On a small positioning stage three cables of up to 2.6 mm leave a cable chain and have to reach a duct under the moving carriage, crossing a fixed side cover without ever touching it; this part carries the chain's end and guides the cables. With the carriage's underside, side edge and middle as datums, the carriage has a recess 4.5 mm high and 10.7 deep from x = -21.2 to 24.7, M3 screws from above at x = ±17, 5.5 mm in, and a 16 mm wide duct at its middle, while the cover's top edge runs 1 mm below the underside, flush with the side edge. The chain's end, 22.5 mm wide, sits level with the underside, centred 14.25 mm out, on two M3 screws at x = 113, 8 mm apart; stay below the carriage top, 10.5 mm up, within 30 mm of the edge and above the chain's lower run, 22.5 mm down (250 a year).

One milled aluminium piece does the carrying and the guiding. A tongue 4.5 mm thick fills the height of the carriage's recess and takes its two M3 screws. Outside the edge the body grows to 20.5 mm high, hollowed from below with 2.5 mm walls and a 2 mm roof, and a thin lid closes it.

The cables cross the cover in a tunnel 22 mm wide. Its floor is only 1.2 mm thick and lies level with the carriage's underside, so it passes 1 mm above the cover. Three 4 mm eyes in the floor take cable ties, which hold the cables down on it.

Beyond x = 62 the roof ends and a shelf, 10.5 mm deep, carries the chain's end on through M3 threads. The hollow runs 6 mm further than the roof, and the cables come up from it through that opening to the chain. A 6 mm post inside takes the lid's M2 screw.

The model, in CadQuery:

```python
"""Chain bracket. The carriage's underside is at z = 37.5, its side edge at y = 70.5 and its middle at x = 0."""

import cadquery as cq

CLEAR = {2: 2.4, 3: 3.4, 4: 4.5, 6: 6.6}
THREAD_DEPTH = 6.5  # for the lid's screw; in the tongue it goes right through
WIDTH = 141
BLOCK_H = 24
SEAT_Z = 13.5
CARRIAGE_Z = SEAT_Z + BLOCK_H
WING_SCREWS = [(-17, 65), (17, 65)]
FIT = 0.2  # gap to the carriage's side edge
OUTER_Y = 96
CORNER_CUT = 14
LID_T, LID_RIM, POCKET_R = 1.5, 1.2, 3.5
WING_X0, WING_X1, TAIL_X, WING_Z0, WING_Z1 = -21, 62, 123, 27, 47.5
WING_Y, WING_CLEAR_Y = WIDTH / 2 + FIT, WIDTH / 2 + 1
TONGUE_Y, TONGUE_Z = 60, 42
TUNNEL_W, TUNNEL_Z, TUNNEL_R = 22, CARRIAGE_Z + 1.2, 2.6
EYE_D, EYE_PITCH, EYE_Y = 4, 8, 63.5
EYES = [(k * EYE_PITCH, EYE_Y) for k in (-1, 0, 1)]
WING_WALL, WING_ROOF, WING_MOUTH_X, POST_D = 2.5, 2, 68, 6
LID_SCREW = (20, 89)
LINK_W = 22.5
CHAIN_Y, CHAIN_X = OUTER_Y - LINK_W / 2, 128
ANCHOR_SCREW_X = 15
ANCHOR_SCREW_Y = 4
MOVING_END_SCREWS = [(CHAIN_X - ANCHOR_SCREW_X, CHAIN_Y + s * ANCHOR_SCREW_Y) for s in (-1, 1)]


def block(x0, x1, y0, y1, z0, z1):
    return cq.Workplane(origin=(x0, y0, z0)).box(x1 - x0, y1 - y0, z1 - z0, centered=False)


def drill(points, z, d, depth):
    return cq.Workplane(origin=(0, 0, z)).pushPoints(points).circle(d / 2).extrude(-depth)


def outline(*corners):
    """A flat shape through (x, y) or (x, y, corner radius), anticlockwise."""
    points = [c[:2] for c in corners]
    shape = cq.Sketch().polygon(points + points[:1])
    for x, y, r in [c for c in corners if len(c) == 3]:
        shape = shape.reset().vertices(cq.selectors.NearestToPointSelector((x, y, 0))).fillet(r)
    return shape.reset()


def prism(shape, z0, z1):
    return cq.Workplane(origin=(0, 0, z0)).placeSketch(shape).extrude(z1 - z0)


def wing_plan():
    return outline((WING_X0, TONGUE_Y, POCKET_R), (-WING_X0, TONGUE_Y, POCKET_R), (-WING_X0, WING_Y, POCKET_R), (TAIL_X, WING_Y),
                   (TAIL_X, OUTER_Y), (WING_X0 + CORNER_CUT, OUTER_Y), (WING_X0, OUTER_Y - CORNER_CUT))


def wing_room(inset, x1, post=False):
    x0, y0, y1, cut, r = WING_X0 + inset, WING_CLEAR_Y + inset, OUTER_Y - inset, CORNER_CUT - 0.6 * inset, POCKET_R
    (px, py), p = LID_SCREW, POST_D / 2
    round_post = [(px + p, y1, r), (px + p, py - p, 2.5), (px - p, py - p, 2.5), (px - p, y1, r)] if post else []
    return outline((x0, y0, r), (x1, y0, r), (x1, y1, r), *round_post, (x0 + cut, y1, r), (x0, y1 - cut, r))


def wing_lid_plan():
    return wing_room(LID_RIM, WING_MOUTH_X + 2)


def tunnel():
    return (
        cq.Workplane(origin=(0, TONGUE_Y, TUNNEL_Z))
        .box(TUNNEL_W, WING_CLEAR_Y + WING_WALL - TONGUE_Y, WING_Z1 - WING_ROOF - TUNNEL_Z, centered=(True, False, False))
        .edges("|Y")
        .fillet(TUNNEL_R)
    )


wing = (
    prism(wing_plan(), WING_Z0, WING_Z1)
    .cut(block(WING_X0, TAIL_X, TONGUE_Y, WING_CLEAR_Y, WING_Z0, CARRIAGE_Z))
    .cut(block(WING_X0, TAIL_X, TONGUE_Y, WING_Y, TONGUE_Z, WING_Z1))
    .cut(block(WING_X1, TAIL_X, TONGUE_Y, OUTER_Y, CARRIAGE_Z, WING_Z1))
    .cut(tunnel())
    .cut(drill(EYES, TONGUE_Z, EYE_D, TONGUE_Z - CARRIAGE_Z))
    .cut(prism(wing_room(WING_WALL, WING_MOUTH_X, post=True), WING_Z0, WING_Z1 - WING_ROOF))
    .cut(prism(wing_lid_plan(), WING_Z0, WING_Z0 + LID_T))
    .cut(drill(WING_SCREWS, TONGUE_Z, 3, THREAD_DEPTH))
    .cut(drill(MOVING_END_SCREWS, CARRIAGE_Z, 3, CARRIAGE_Z - WING_Z0))
    .cut(drill([LID_SCREW], WING_Z1, 2, THREAD_DEPTH))
    .cut(drill([LID_SCREW], WING_Z1 - THREAD_DEPTH, CLEAR[2], WING_Z1 - THREAD_DEPTH - WING_Z0))
)

result = wing
```
